The tail of a small robot car needs an upright plate between its side walls, to hold the power switch and a light board.

Requirements, with x from the centre line and heights from the floor:

- Walls: inner faces at x = ±29.5, 4.5 mm thick, gearboxes outside. Each has a slot 4.9 mm wide from height 28.3 to 37.2, and a 3.4 mm hole at height 44.
- Toggle switch with a 6 mm threaded bush at x = -14, height 46; allow a 10 N thumb push.
- Light board behind: M3 at x = ±24.5, height 30.
- A USB plug up to 12 mm wide passes at x = 11.4. It enters a board whose top is at height 43.1; allow 4 mm below that.
- The light's three-wire lead passes near x = 1, height 50.
- The deck above starts at height 59.5.
- 3,000 a year; taken apart by pupils.

The plug and the light's lead share one notch, from x = -4 to 17.5, open at the top. The lead can then be laid in with its plug already fitted. The notch's floor is at height 39, which leaves a strip 13.5 mm deep below it.

That strip is the section to check. Taking the 10 N push at mid-span, 10 x 59/4 = 148 N mm on 13.5 x 4.5²/6 = 46 mm³ gives about 3 MPa, low for 4.5 mm acrylic. The plate is laser-cut to its full outline.

An 8.5 mm tab at each end fits the wall slot, 4.1 mm long to end inside even the thinnest wall. Above it, a T-slot takes a steel nut for the wall screw, so rebuilding wears no plastic thread. The switch hole is 6.4 mm, with 3.8 mm of material between it and the nearest T-slot. The top edge stops at height 53.

The model, in CadQuery:

```python
"""Rear plate. Its y is the height above the floor."""

import cadquery as cq

SIDES = (-1, 1)
PLATE, PLAY = 4.5, 0.4  # extruded acrylic to ISO 7823-2, 4.3 to 4.7 thick; play of a tab in its slot
CROSS_TAB, LEAD_IN = 4.1, 0.7  # a cross plate's tab ends short of the gearbox behind the thinnest wall, and every tab has cut corners
M3_FREE = 3.4
NUT_SLOT, NUT_DEPTH, SCREW_DEPTH = (5.75, 2.7), 3, 8.5  # T-slot for an ISO 4032 M3 nut
WALL_OUT = 34
WALL_IN = WALL_OUT - PLATE
NOSE_LOW = 25.5
NOSE_HIGH = 40
END_TAB = 8.5
END_TAB_ZS = ((NOSE_LOW + NOSE_HIGH - END_TAB) / 2, (NOSE_LOW + NOSE_HIGH + END_TAB) / 2)
REAR_PLATE_TOP = 53
REAR_SCREW_Z = 44
USB_NOTCH_XS = (-4, 17.5)
USB_NOTCH_Z = 39
SWITCH_AT = (-14, 46)
SWITCH_BUSH = (6, 8.8)
LIGHT_SCREW_X = 24.5
TAIL_LIGHT_Z = 30


def span(xs, ys):
    """A rectangle between two x and two y, as thick as the plate."""
    return (
        cq.Workplane("XY")
        .moveTo(sum(xs) / 2, sum(ys) / 2)
        .rect(abs(xs[1] - xs[0]), abs(ys[1] - ys[0]))
        .extrude(PLATE)
    )


def t_slot():
    """The slot of a screw that enters an edge at the origin toward -y, crossed by the slot of its nut."""
    screw = span((-M3_FREE / 2, M3_FREE / 2), (1, -SCREW_DEPTH))
    nut = span((-NUT_SLOT[0] / 2, NUT_SLOT[0] / 2), (-NUT_DEPTH, -NUT_DEPTH - NUT_SLOT[1]))
    return screw.union(nut)


# one bar across the plate makes the tabs at both ends
tabs = span((-WALL_IN - CROSS_TAB, WALL_IN + CROSS_TAB), END_TAB_ZS).edges("|Z").chamfer(LEAD_IN)

plate = span((-WALL_IN, WALL_IN), (NOSE_LOW, REAR_PLATE_TOP)).union(tabs)
for side in SIDES:
    plate = plate.cut(
        t_slot()
        .rotate((0, 0, 0), (0, 0, 1), -side * 90)
        .translate((side * WALL_IN, REAR_SCREW_Z, 0))
    )

result = (
    plate.cut(span(USB_NOTCH_XS, (USB_NOTCH_Z, REAR_PLATE_TOP)))
    .copyWorkplane(cq.Workplane("XY"))
    .pushPoints([SWITCH_AT])
    .circle((SWITCH_BUSH[0] + PLAY) / 2)
    .cutBlind(PLATE)
    .pushPoints([(side * LIGHT_SCREW_X, TAIL_LIGHT_Z) for side in SIDES])
    .circle(M3_FREE / 2)
    .cutBlind(PLATE)
)
```
